A round drum carries the reaction of a small gearbox, up to 0.9 N m, and must be held still, or freed by hand, even under load. Your pin does the holding.

Distances are from the drum's axis, along the pin:
- Drum surface at 10.5 mm, with eight round seats 2.6 mm across and 1.6 mm deep.
- The frame guides the pin in a 3 mm reamed bore from 11.3 to about 28 mm, where the frame's back slopes.
- A lever pulls it. Its fork is 1.6 mm thick, between 31.7 and 33.3 mm, with a 2.3 mm slot. The fork tilts up to 11 degrees and draws the pin out by about 1.5 mm.
- The lever's spring pushes the pin in with about 9 N.

The load must never lift the pin by itself. It works beside a sweating arm, lightly greased. 500 a year.

At 10 mm from the axis the drum pushes sideways with 900 / 10 = 90 N. Shear is small, 24 MPa at the thinnest, so wear and release decide the shape.

The tip is a 1 mm taper from 2.5 to 2.2 mm. It finds the seat easily, and under load its slope helps the pin out. The slope is only 0.15, though, less than the friction at tip and bore together even at a coefficient of 0.1, and the spring adds to that. It enters by 0.95 mm, so the lever's 1.5 mm frees it with some play to spare.

The 2.95 mm shank slides in the frame. Behind it a 2 mm neck, 2.3 mm long, takes the fork and gives it 0.7 mm to tilt; a 4.5 mm head takes the pull. It is turned from 420 stainless, hardened, and ground on the shank.

The part in FreeCAD (millimetres):

```python
"""Lock pin, tip up.

z runs along the pin toward the drum, whose axis crosses it at z = DRUM_AT[0], 9.8; the brief's distances count down from there.
"""

import math
import FreeCAD as App
import Part
from FreeCAD import Vector

LEAD_IN = 0.3


def polar(radius, angle, about=(0, 0)):
    return (about[0] + radius * math.cos(math.radians(angle)), about[1] + radius * math.sin(math.radians(angle)))


def pitch_radius(gear):
    module, teeth, helix = gear
    return module * teeth / 2 / math.cos(math.radians(helix))


# gears: (module, teeth, helix)
PINION = (0.6, 11, -21)
WHEEL = (0.6, 42, 21)
THREE_TOOTH = (1, 3, 25)
SECTOR = (1, 26, -25)
FINGER_AT = (-13, 83)
SHAFT_WAY = -58.5
DRUM_WAY = -32
SHAFT_AT = polar(pitch_radius(SECTOR) + pitch_radius(THREE_TOOTH), SHAFT_WAY, FINGER_AT)
DRUM_AT = polar(pitch_radius(WHEEL) + pitch_radius(PINION), DRUM_WAY, SHAFT_AT)
LEVER_X = -23.5
LEVER_ARM = 1.6
LOCK_HEAD_X = LEVER_X - 0.65  # the neck leaves the lever's fork room to tilt, and little more
# steps (diameter, from, to) along the axis
LOCK_PIN = [
    (4.5, LOCK_HEAD_X - 1, LOCK_HEAD_X),
    (2, LOCK_HEAD_X, LEVER_X + LEVER_ARM + 0.05),
    (2.95, LEVER_X + LEVER_ARM + 0.05, DRUM_AT[0] - 10.55),
]
LOCK_TIP = (2.5, 2.2, 1)  # root, end, length: the drum's load helps the taper out, but can't lift it against its friction and the spring


def contour(steps):
    """(radius, z) along the outside of a round piece, with its edges chamfered."""
    points = []
    for k, (d, start, end) in enumerate(steps):
        corners = []
        for near in (k - 1, k + 1):
            drop = (d - steps[near][0]) / 2 if 0 <= near < len(steps) else d / 4
            corners.append(min(LEAD_IN, round((end - start) / 8, 1), round(drop / 4, 1)) if drop > 0 else 0)
        a, b = corners
        points += [(d / 2 - a, start), (d / 2, start + a), (d / 2, end - b), (d / 2 - b, end)]
    return list(dict.fromkeys(points))


root, end, length = LOCK_TIP
bottom = LOCK_PIN[0][1]
top = LOCK_PIN[-1][2]

# The section of the pin on one side of its axis, tip included
section = contour(LOCK_PIN) + [(root / 2, top), (end / 2, top + length), (0, top + length), (0, bottom)]
points = [Vector(r, 0, z) for r, z in section]
profile = Part.Face(Part.makePolygon(points + [points[0]]))

result = profile.revolve(Vector(0, 0, 0), Vector(0, 0, 1), 360)
Part.show(result)
```
